- Turns clockwise seen from above and lifts a small racing drone. Two on each craft, 4,000 a year plus spares.
- Lift: 1.4 N at 40,000 rpm from 7 mN m. In fast flight it reaches 50,000 rpm.
- Shaft: plain, hard, 1.5 mm across, standing 5 mm above a flat seat 8 mm across. Outside the seat, the motor's top falls away.
- The drone's body comes within about 35 mm of the axis at blade height.
- It hits walls and floors daily. A visitor hall changes it at the bench within two minutes.
- Our presses don't fill polycarbonate thinner than 1 mm.

The body 35 mm away limits the radius, and I take 32.4 mm. Two blades about 8 mm wide at most have a pitch of 34 to 38 mm over their outer half; the lift needs a thrust test. They thin from 1.1 mm at the root to 0.7 at the tip, which rules out polycarbonate, so I mould them in PA6, which is also tough in knocks.

At 50,000 rpm one blade of 0.16 g, centred 16 mm out, pulls 70 N. Over 5.3 mm² near the root that is 13 MPa.

For quick changes the hub pushes straight on. A 1.52 mm guide lines it up, then a 1.43 mm bore grips the shaft's last 3 mm. Nylon swells in damp air, so the mouldings are conditioned before gauging. Creep will loosen the grip, and a spin test must prove it. The hub is 4.4 mm at its widest and tapers 1 degree each way for the mould.

CAD program (build123d, mm):

```python
"""Propeller CW."""

import functools
import math
from build123d import *

SHAFT_D = 1.5
HUB_D, HUB_H, HUB_WAIST, HUB_DRAFT = 4.4, 7.8, 4.6, 1
HUB_GUIDE, HUB_BORE, HUB_GRIP_FROM, HUB_RAMP = SHAFT_D + 0.02, SHAFT_D - 0.07, 2, 0.6  # the hub slides on, and grips the shaft's last 3 mm: a thumb seats it
CAMBER, TRAILING_T = 0.04, 0.25
AEROFOIL = [(0, 0), (0.04, 0.55), (0.15, 0.9), (0.35, 1), (0.6, 0.95), (0.8, 0.75)]  # share of the chord from the nose, and of the thickness
BLADE = [(0.9, 1.7, -1.7, 6.2, 3.2, 1.1), (3, 2.4, -2.7, 6.3, 3, 1.1), (6, 3.1, -3.6, 6.3, 2.8, 1), (10, 3.6, -4.1, 6.1, 2.8, 0.9), (15, 3.7, -4.1, 5.8, 3, 0.8), (21, 3.4, -3.8, 5.3, 3.3, 0.8),
         (27, 2.8, -3, 4.9, 3.6, 0.75), (32.4, 2, -2.1, 4.6, 3.9, 0.7)]


def turned(profile):
    """A half section through points (radius, z), for revolving about Z."""
    with BuildSketch(Plane.XZ) as section:
        Polygon(*profile, align=None)
    return section.sketch


def blade_point(row, hand, t, lift=0.0):
    """Over a blade's mean line, from t = 0 at the trailing to 1 at the leading edge."""
    radius, lead, trail, lead_z, trail_z, _ = row
    return Vector(radius, hand * (trail + (lead - trail) * t), trail_z + (lead_z - trail_z) * t + CAMBER * (lead - trail) * 4 * t * (1 - t) + lift)


def blade_section(row, hand):
    """A cambered aerofoil: round at the nose, and fine at the trailing edge."""
    _, lead, trail, lead_z, trail_z, thickness = row
    upright = math.hypot(1, (lead_z - trail_z) / (lead - trail))
    stations = [(along, share * thickness) for along, share in AEROFOIL] + [(1, TRAILING_T)]
    upper, lower = [Edge.make_spline([blade_point(row, hand, 1 - along, way * upright * thick / 2) for along, thick in stations], parameters=[math.sqrt(along) for along, _ in stations]) for way in (1, -1)]
    return Wire([upper, Edge.make_line(upper @ 1, lower @ 1), lower])


@functools.cache
def propeller(hand):
    """hand +1 turns anticlockwise from above, -1 clockwise."""
    r, slope = HUB_D / 2, math.tan(math.radians(HUB_DRAFT))
    low, high = r - HUB_WAIST * slope, r - (HUB_H - HUB_WAIST) * slope
    blade = Solid.make_loft([blade_section(row, hand) for row in BLADE])
    with BuildPart() as prop:
        revolve(turned([(0, 0), (low, 0), (r, HUB_WAIST), (high, HUB_H), (0, HUB_H)]), Axis.Z)
        fillet(prop.edges().filter_by(GeomType.CIRCLE).sort_by(Axis.Z)[-1], 0.5)
        with PolarLocations(0, 2):
            add(blade)
        revolve(turned([(0, 0), (HUB_GUIDE / 2 + 0.3, 0), (HUB_GUIDE / 2, 0.3), (HUB_GUIDE / 2, HUB_GRIP_FROM - HUB_RAMP), (HUB_BORE / 2, HUB_GRIP_FROM), (HUB_BORE / 2, HUB_H), (0, HUB_H)]), Axis.Z, mode=Mode.SUBTRACT)
    return prop.part


result = propeller(-1)
```
